A small robot speaks through a 40 mm loudspeaker at the back of its head. The speaker's rear needs a closed air space, so that its back wave neither cancels the sound nor reaches the microphones in the same head. Heights are from the back of the speaker's flange.
- Speaker: square flange of 40 mm, with holes for 2.9 mm screws on a 33 mm square. The frame is 35.8 mm across at the flange, and the magnet reaches 18 mm back.
- The same four screws, with heads 5.5 mm across, hold speaker and enclosure to the head. They are driven from the enclosure's side.
- Two 1 mm wires reach the speaker's tags, 16 mm below its centre.
- Up to 35 mm of depth is free. A cable clip sticks to the back, which needs a flat.
- It must stay airtight at the speaker's full 3 W.
- One per robot, 20,000 a year.

The enclosure is a plain round cup, since that shape is stiff, draws straight from its mould and needs no second piece: the speaker is its lid. ABS is enough for it and glues well, and the rim is glued to the flange for the seal.

Its diameter is settled from both sides. At 40.8 mm outside it clears the screw heads by 0.2 mm, and at 37.8 inside it clears the speaker's frame by 1 mm. So the air has to come from depth. The cup is 29 mm high, which leaves 9 mm behind the magnet and, less the speaker itself, about 22 cm³ of air.

Four ears, 2 mm thick, lie on the flange's corners under the screws, so the speaker needs no fixing of its own. A 2.2 mm hole in the floor, above the tags, passes the two wires and is closed with the same glue. The flat floor takes the cable clip.

CAD program (CadQuery, mm):

```python
"""Speaker box."""

import math
import cadquery as cq

THIN = 1.8
DRAFT = 1
BIG, SMALL = 2.9, 2.2  # thread-forming screws
CLEAR = {BIG: 3.2, SMALL: 2.5}
SPEAKER_PITCH = 33
BOX_R = 20.4
BOX_H = 29
BOX_EAR = 2
BOX_LEAD = (0, -16)

SPEAKER_HOLES = [(x * SPEAKER_PITCH / 2, y * SPEAKER_PITCH / 2) for x in (-1, 1) for y in (-1, 1)]

box = cq.Workplane("XY").circle(BOX_R).extrude(BOX_H, taper=0.7).faces(">Z").edges().fillet(2.5)
for turn in (45, 135):
    ear = cq.Workplane("XY").slot2D(SPEAKER_PITCH * math.sqrt(2) + 7.4, 7.4, turn).extrude(BOX_EAR, taper=DRAFT)
    box = box.union(ear)

room = cq.Workplane("XY").circle(BOX_R - 1.5).extrude(BOX_H - THIN, taper=0.7).faces(">Z").edges().fillet(1)
holes = cq.Workplane("XY").pushPoints(SPEAKER_HOLES).circle(CLEAR[BIG] / 2).extrude(BOX_EAR)
lead = (
    cq.Workplane("XY", origin=(*BOX_LEAD, BOX_H - THIN - 1)).circle(2.2 / 2).extrude(THIN + 1)
)  # the two leads; the glue that seals the rim closes it round them

result = box.cut(room).cut(holes).cut(lead)
```
